Scale and dropped tools must stay out of the rear part of a round well in a robot's turntable. The well is 548 mm across, centred on the swing axis, with a flat rim round it. On that rim the room ends at side walls 285 mm from the middle. To the rear it is open: the rim is flat out to 392 mm radius and then slopes down to the turntable's edge. A cable flange of 67 mm radius stands on the axis and must stay open. Behind it a post rises through the cover; its foot measures 76 mm fore and aft by 144 mm across, centred 108 mm behind the axis. The cover is removed for service. 100 are made a year.

A flat sheet on the rim is enough, so I laser-cut it from 3.04 mm S235 and paint it.

The outline is a 385 mm radius cut off at 275 mm to each side, which ends 7 mm inside the rear edge of the flat rim and leaves 10 mm to the side walls. The straight front edge lies 75 mm behind the axis, 8 mm clear of the cable flange. The post's foot reaches 146 mm back, so a notch 150 mm wide runs in from the front edge to 149 mm, 3 mm clear on three sides. So the cover can be lifted off with the post in place.

Nine M8 screws hold it, all outside the well: five at 360 mm radius, 21° apart, and two along each side, 260 mm from the middle. The outer corners have 10 mm radii and the upper outline is chamfered 0.5 mm.

The part in CadQuery (millimetres):

```python
"""Turntable cover."""

import math
import cadquery as cq

EDGE = 0.5  # chamfer on the cut edges that a hand meets
SHEET = 3.04
CLEARANCES = {4: 4.5, 5: 5.5, 6: 6.6, 8: 9, 10: 11, 12: 13.5, 16: 17.5, 20: 22}


def polar(r, angle):
    return r * math.cos(math.radians(angle)), r * math.sin(math.radians(angle))


STOP_POST_X = 108
STOP_POST_T = 76.2
POST_FOOT_W = 144
COVER_X, COVER_R, COVER_W = 75, 385, 550
COVER_BOLTS = [polar(360, a) for a in (-42, -21, 0, 21, 42)] + [(x, y) for x in (130, 200) for y in (-260, 260)]


def turntable_cover_blank():
    half = COVER_W / 2
    corner_x = math.sqrt(COVER_R**2 - half**2)
    cover = (
        cq.Workplane("XY")
        .moveTo(COVER_X, -half)
        .lineTo(corner_x, -half)
        .threePointArc((COVER_R, 0), (corner_x, half))
        .lineTo(COVER_X, half)
        .close()
        .extrude(SHEET)
        .edges("|Z")
        .fillet(10)
    )
    post_opening = (
        cq.Workplane("XY")
        .box(2 * (STOP_POST_X - COVER_X) + STOP_POST_T + 6, POST_FOOT_W + 6, SHEET, centered=(True, True, False))
        .edges("|Z")
        .fillet(4)
        .translate((COVER_X, 0, 0))
    )
    return cover.cut(post_opening)


result = (
    turntable_cover_blank()
    .faces(">Z")
    .edges()
    .chamfer(EDGE)
    .faces(">Z")
    .workplane(origin=(0, 0, SHEET))
    .pushPoints(COVER_BOLTS)
    .hole(CLEARANCES[8])
)
```
